- Underside of a toy robot's foot, which turns 90° on its ankle; 300,000 a year, two per toy.
- Datum: ankle axis, along y; toe −x, up +z; mm. The ground is at z −20.
- Upper half: meets this part at z −8.5 ahead of x −7.2 and at z 0 behind x −6. Its Ø5.4 bosses end at z −10.5 (x −21.8) and z 0 (x 12), for 2.6 × 8 screws from below.
- Ankle axle: Ø9, fixed in the wing, with a sector of 10.5 radius, 3.4 wide, at y −7.4.
- Click spring, 28 × 5 × 1.3, with a fork in each end, 1 deep and 1.5 wide at its root, bears on that sector from below; its back is at z −12.15.
- Wing cut-out: 25.6 wide, and 24.3 from the axis to its end.
- Loads: 67 N pull downward; a 910 mm drop of the 280 g toy.

The sole has to hold the click spring, half of the ankle bearing and two screws, and be ground contact as well. An ABS injection moulding, open at the top, does all four.

The foot is 24.8 mm wide and its heel has a radius of 23.8 mm about the ankle, so it turns inside the cut-out. The rim follows the step in the seam. Half bores of 9.3 mm in the side walls run on the axle.

Two stepped ribs rise from the floor and carry the ends of the spring at z −12.15. The screws sit in wells. Each well has a 1.7 mm floor under the screw head and a socket above it that centres the upper half's boss, so the downward pull goes straight into the screws.

The tread is a row of rounded ribs at a 3.4 mm pitch, with grooves 1.1 mm deep. The floor is 2.4 mm thick, so 1.3 mm is left under the grooves.

The part in CadQuery (millimetres):

```python
"""Sole."""

import math
import cadquery as cq

FAR = 45  # past any wall of a shell
WALL = 2.0
RIB = 1.3
DRAFT = 0.6
PLAY = 0.15
SEAT_PLAY = 0.1
CLEAR_D = 3.0
WELL_BORE = 5.7
WELL_D = 8.5
BOSS_D = 5.4
WELL_FLOOR, SOCKET_DEPTH = 1.7, 1.5
LEAF_LENGTH = 28
LEAF_T = 1.3
LEAF_SPAN = 24
LEAF_FORK = 1.0
BUMP_H = 1.2
PRELOAD = 0.35
NOTCH = 0.5
ANKLE_Z = 20
FOOT_HALF = 12.4
TOE_X = -29.7
HEEL_R = 23.8
FOOT_TOP = 14
TOE_TOP, INSTEP, TOE_SEAM, SEAM_STEP_X, FOOT_EDGE_R = -6.5, 33, -8.5, (-7.2, -6), 0.9
TREAD_PITCH = 3.4
TREAD_DEPTH = 1.1
TREAD_WALL = 2.4
SOLE_TREADS = (12, 1.65)
FOOT_SCREWS = [(-21.8, -12.2), (12, -1.7)]
ANKLE_R = 4.5
CAM_R = 10.5
CAM_Y = -7.4


def tan(degrees):
    return math.tan(math.radians(degrees))


def peg(x, z, d, length, draft=DRAFT, up=False):
    """A round pin that stands on the height z, and widens by the draft."""
    start, direction = cq.Vector(x, 0, z), cq.Vector(0, 0, 1 if up else -1)
    if draft:
        pin = cq.Solid.makeCone(d / 2, d / 2 + length * tan(draft), length, start, direction)
    else:
        pin = cq.Solid.makeCylinder(d / 2, length, start, direction)
    return cq.Workplane(obj=pin)


def well(x, z):
    return peg(x, z + WELL_FLOOR + SOCKET_DEPTH, WELL_D, FAR)


def well_holes(x, z):
    """Room for the head, the shank and the tip of the boss."""
    return [
        peg(x, z, WELL_BORE, FAR),
        peg(x, z + WELL_FLOOR + 1, CLEAR_D, WELL_FLOOR + 2, 0),
        peg(x, z + WELL_FLOOR, BOSS_D + 2 * PLAY, SOCKET_DEPTH + 0.1, 3, up=True),
    ]


LEAF_REACH = LEAF_T + BUMP_H - PRELOAD - NOTCH
ANKLE_LEAF = (0, CAM_Y, -CAM_R - LEAF_REACH)


def leaf_seats(leaf, depth):
    """Two stepped ribs that carry the ends of a click spring and stand in its forks."""
    fork, end = LEAF_LENGTH / 2 - LEAF_FORK + SEAT_PLAY, LEAF_LENGTH / 2 + 0.6
    height = LEAF_T + depth
    grow = 2 * height * tan(DRAFT)
    seats = cq.Workplane("XY")
    for s in (-1, 1):
        rib = (
            cq.Workplane("XY", origin=(s * (LEAF_SPAN / 2 + end) / 2, 0, -depth))
            .rect(end - LEAF_SPAN / 2 + grow, RIB + grow)
            .extrude(height, taper=DRAFT)
        )
        seats = seats.add(rib)
    seats = seats.combine()
    step = cq.Workplane("XY").box(2 * fork, 2 * RIB, 2 * LEAF_T, centered=(True, True, False))
    return seats.cut(step).translate(leaf)


def foot_form(inset=0):
    """The whole foot, drafted for its sole; or the room inside it."""
    tread, wall = inset * TREAD_WALL / WALL, inset
    heel, top, sole = HEEL_R - wall, FOOT_TOP - wall, tread - ANKLE_Z
    toe_x = TOE_X + wall
    instep_z = TOE_TOP + wall * tan(INSTEP) - tread / math.cos(math.radians(INSTEP))
    lean = -tan(1)
    form = (
        cq.Workplane("XZ", origin=(0, FAR / 2, 0))
        .moveTo(math.sqrt(heel ** 2 - sole ** 2), sole)
        .threePointArc((heel, 0), (math.sqrt(heel ** 2 - top ** 2), top))
        .lineTo(toe_x + (top - instep_z) / tan(INSTEP), top)
        .lineTo(toe_x + (instep_z - TOE_SEAM) * lean, instep_z)
        .lineTo(toe_x + (sole - TOE_SEAM) * lean, sole)
        .close()
        .extrude(FAR)
    )
    half, spread = FOOT_HALF - wall, FAR * tan(DRAFT)
    sides = (
        cq.Workplane("YZ", origin=(-FAR, 0, 0))
        .polyline([(-half - spread, FAR), (half + spread, FAR), (half - spread, -FAR), (-half + spread, -FAR)])
        .close()
        .extrude(2 * FAR)
    )
    form = form.intersect(sides)
    if not inset:
        form = form.edges().fillet(FOOT_EDGE_R)
    return form


def foot_side():
    """All that lies below the foot's stepped seam."""
    seam = [(-2 * FAR, TOE_SEAM), (SEAM_STEP_X[0], TOE_SEAM), (SEAM_STEP_X[1], 0), (2 * FAR, 0)]
    return (
        cq.Workplane("XZ", origin=(0, 2 * FAR, 0))
        .polyline([*seam, (2 * FAR, -2 * FAR), (-2 * FAR, -2 * FAR)])
        .close()
        .extrude(4 * FAR)
    )


def treads(first, count, radius):
    """Grooves that leave rounded ribs in the underside of the sole."""
    middle, width = first + TREAD_PITCH * (count - 1) / 2, 2 * (FOOT_HALF + 1)
    plane = cq.Workplane("XZ", origin=(middle, width / 2, -ANKLE_Z))
    ribs = (
        plane.center(0, radius - 0.1)
        .rarray(TREAD_PITCH, 1, count + 1, 1)
        .circle(radius)
        .extrude(width, combine=False)
    )
    return (
        cq.Workplane("XZ", origin=(middle, width / 2, -ANKLE_Z))
        .rect(TREAD_PITCH * count, 2 * TREAD_DEPTH)
        .extrude(width)
        .cut(ribs)
    )


def ankle_bore():
    return cq.Workplane("XZ", origin=(0, FOOT_HALF + 0.5, 0)).circle(ANKLE_R + PLAY).extrude(2 * FOOT_HALF + 1)


fittings = leaf_seats(ANKLE_LEAF, ANKLE_Z)
for x, z in FOOT_SCREWS:
    fittings = fittings.union(well(x, z))
fittings = fittings.intersect(foot_form(WALL / 2))

sole = (
    foot_form()
    .cut(treads(TOE_X + TREAD_PITCH, *SOLE_TREADS))
    .cut(foot_form(WALL))
    .intersect(foot_side())
    .union(fittings)
    .cut(ankle_bore())
)
for x, z in FOOT_SCREWS:
    for hole in well_holes(x, z):
        sole = sole.cut(hole)

result = sole
```
